Fingers must stay out of a robot's lift when it is raised, so its moving frame needs a skirted hood.

Heights are from the frame's top face, lengths from the centre of a slewing ring on it. Six posts, 25 mm high with M5 threads, stand at x ±170, y ±185 and at x ±80, y -274 (y is backward). The ring's upper part, 410 mm across, passes up through the hood to a turning deck at +36 mm. Gear teeth reach +22 mm: radius 216 mm round the ring, and 63 mm round a pinion at y -273.

The hood moves in an opening in the covers, 501 mm wide in front and 510 mm behind, from y -363 to 342. Its corners are at x ±67, y -363; x ±215, y -248; x ±217, y -139; x ±250, y -111; x ±255, y 193 and x ±171, y 342. With the frame raised 60 mm, the covers' edge lies at -102 mm in front and -53 mm behind, and climbs from one to the other between y -135 and 20. On ramps the rear cover rocks on a hinge, which shifts its edge by up to 8 mm along y against the hood. With it down, a motor on the right reaches -50 mm between y 212 and 292.

1,500 a year.

The skirt's depth follows from the raised position. Its lower edge is at -99 mm in front, which leaves a 3 mm slit over the covers, and at -57 mm behind, where it still overlaps them by 4 mm. A slope joins the two levels, with a slit of up to 6 mm over the covers, and a notch clears the motor by 2 mm when the frame is down. Raised, the notch leaves a slit of 5 mm.

A deep, closed hood in this quantity suits injection moulding in ABS. The walls are 4 mm thick and lean 1.5 degrees, so the part leaves the mould and the gap to the covers widens as it sinks. Its outline narrows round the pinion and keeps a running gap of about 4 to 5.5 mm in the front of the opening. From y 20 on it is about 6 mm along the sides and slants, and 12 mm at the straight back, toward which the cover rocks.

These gaps keep fingers out behind. A slot of 10 mm would let a finger reach 80 mm in (ISO 13857), past the 4 mm of overlap, and the motor, on which the notch closes to 2 mm, lies only 57 mm below the covers' edge. A slot of up to 8 mm lets it only 20 mm in. The sides and slants keep within that, even with the hood down, when their gap is 7.5 mm. Rocking takes only 4 mm off the gap at the slants, and the hood itself still clears the cover by 1.4 mm at the rear corners.

The straight back needs room for all 8 mm of rocking, so a strip of firm sponge rubber, 64 mm deep, is glued to the outside of that wall from its lower edge up. It is 6 mm thick at that edge and 7.5 mm at its top, which makes up for the wall's lean. Its ends, thinned to 3 mm, reach right round the rear corners. On level floor it leaves 6 mm with the hood up or down, or 8 mm where a finger presses it in by 2 mm. When the cover rocks toward the hood, it squeezes the strip by 2 mm and the thin ends to about half. The hood mustn't run without it. When the cover rocks 8 mm away, the slot at the back opens to 14 mm, so the lift may move only on level floor.

The roof's underside is at +27 mm, 5 mm over the teeth, and its top at +31 mm stays 5 mm under the deck. A 418 mm hole lets the ring through. Short bosses rest on the six posts. A rib, 10 mm deep, runs round both gears.

CAD program (FreeCAD, mm):

```python
"""Shroud. Heights count from the floor; the lowered frame's top face, the brief's datum, is at z = 205."""

import math

import FreeCAD as App
import Part
from FreeCAD import Vector

SIDES = (1, -1)
SHELL_TOP_Z = 160
WALL = 3
COVER_Z = SHELL_TOP_Z + WALL
# The outline's +X half, from the front. Behind y 20 it keeps 6 to the rear cover, and 12 at the back, where a glued strip of sponge rubber, 6 thick below and 7.5 at its top, fills half
SHROUD_CORNERS = [(65, -358), (210, -245), (212, -136), (245, -108), (245, 0), (249, 20), (249, 191), (171, 330)]
SHROUD_TOP_Z = 236
SHROUD_DRAFT = 1.5
SHROUD_WALL = 4
SHROUD_FRONT_Z, SHROUD_REAR_Z, SHROUD_SPACER = 106, 148, 25
SHROUD_EDGE = [(-110, SHROUD_FRONT_Z), (-20, SHROUD_REAR_Z)]  # raised, it stands at most 6 over the covers' edge
SHROUD_POSTS = [(s * x, y) for s in SIDES for x, y in ((170, 185), (170, -185), (80, -274))]  # the last pair beside the pinion
SHROUD_RIB, SHROUD_RIB_GAP = (2.4, 10), 7  # under the top, round the ring's and the pinion's teeth: thickness and depth
DECK_PCD = 390
MOTOR_80 = (80, 70, 90, 6, 19, 35, 96, 34, 20)
CARRIER_OUT = 123.5
CRANK_AT = (252, 115)
LIFT_TOP_Z = 205
MODULE = 3
RING_TEETH = 142
PINION_TEETH = 40
PINION_Y = -MODULE * (RING_TEETH + PINION_TEETH) / 2


def slope(angle):
    return math.tan(math.radians(angle))


def both_sides(points):
    """A whole outline from the corners of its +X half."""
    return [*points, *[(-x, y) for x, y in reversed(points)]]


def outline(corners, radius, z, grow=0):
    """An anticlockwise polygon with round corners at height z, grown evenly all round."""
    points = [Vector(x, y, z) for x, y in corners]
    arcs = []
    for k, here in enumerate(points):
        a = (here - points[k - 1]).normalize()
        b = (points[(k + 1) % len(points)] - here).normalize()
        out_a, out_b, convex = Vector(a.y, -a.x, 0), Vector(b.y, -b.x, 0), 1 if a.cross(b).z > 0 else -1
        centre = here - (out_a + out_b) * (convex * radius / (1 + a.dot(b)))
        middle = (out_a + out_b).normalize()
        arcs.append([centre + way * (convex * radius + grow) for way in (out_a, middle, out_b)])
    edges = []
    for k, arc in enumerate(arcs):
        edges.append(Part.LineSegment(arcs[k - 1][2], arc[0]).toShape())
        edges.append(Part.Arc(*arc).toShape())
    return Part.Wire(edges)


def prism(points, start, end):
    """A prism along X from (y, z) points."""
    corners = [Vector(start, y, z) for y, z in points]
    face = Part.Face(Part.makePolygon(corners + corners[:1]))
    return face.extrude(Vector(end - start, 0, 0))


def cone(r0, r1, z0, z1, x=0, y=0):
    return Part.makeCone(r0, r1, z1 - z0, Vector(x, y, z0))


M5_CLEAR = 5.5


def shroud_plan(z, grow=0):
    return outline(both_sides(SHROUD_CORNERS), 14, z, (COVER_Z - z) * slope(SHROUD_DRAFT) + grow)


def shroud_body(wall, z0):
    top, edge = SHROUD_TOP_Z - wall, 3 - wall / 2
    plans = [shroud_plan(z0, -wall), shroud_plan(top - edge, -wall), shroud_plan(top, -wall - edge)]
    return Part.makeLoft(plans, True, True)


def under_shroud():
    """All that lies under the shroud's lower edge, with its notch over the lift's motor."""
    (y, z), half = CRANK_AT, MOTOR_80[0] / 2
    room = prism([(-500, 40), (500, 40), (500, SHROUD_REAR_Z), *reversed(SHROUD_EDGE), (-500, SHROUD_FRONT_Z)], -400, 400)
    notch = prism([(y + dy, z + half + 2 - drop) for dy, drop in both_sides([(half + 14, 20), (half + 2, 0)])], -400, -CARRIER_OUT)
    return room.fuse(notch)


def make_shroud():
    """The roof's underside stands 5 over the pinion's teeth."""
    (thick, depth), roof = SHROUD_RIB, SHROUD_TOP_Z - SHROUD_WALL
    outer, inner = [], []
    for y, teeth in ((0, RING_TEETH), (PINION_Y, PINION_TEETH)):
        r = MODULE * (teeth / 2 + 1) + SHROUD_RIB_GAP
        outer.append(cone(r + thick - 0.2, r + thick, roof - depth, roof + 1, y=y))
        inner.append(cone(r + 0.2, r, roof - depth - 1, roof + 1, y=y))
    rib_round_teeth = outer[0].fuse(outer[1]).cut(inner[0]).cut(inner[1])

    shroud = shroud_body(0, SHROUD_FRONT_Z - 5)
    shroud = shroud.cut(shroud_body(SHROUD_WALL, SHROUD_FRONT_Z - 10))
    shroud = shroud.fuse(rib_round_teeth).removeSplitter()
    shroud = shroud.cut(under_shroud())
    shroud = shroud.cut(cone(DECK_PCD / 2 + 14, DECK_PCD / 2 + 14.2, SHROUD_TOP_Z - 6, SHROUD_TOP_Z + 1))
    for x, y in SHROUD_POSTS:
        shroud = shroud.fuse(cone(5, 5.2, LIFT_TOP_Z + SHROUD_SPACER, SHROUD_TOP_Z - 1, x, y))
        shroud = shroud.cut(cone(M5_CLEAR / 2, M5_CLEAR / 2 + 0.2, LIFT_TOP_Z + SHROUD_SPACER - 1, SHROUD_TOP_Z + 1, x, y))
    return shroud.removeSplitter()


result = make_shroud()
Part.show(result)
```
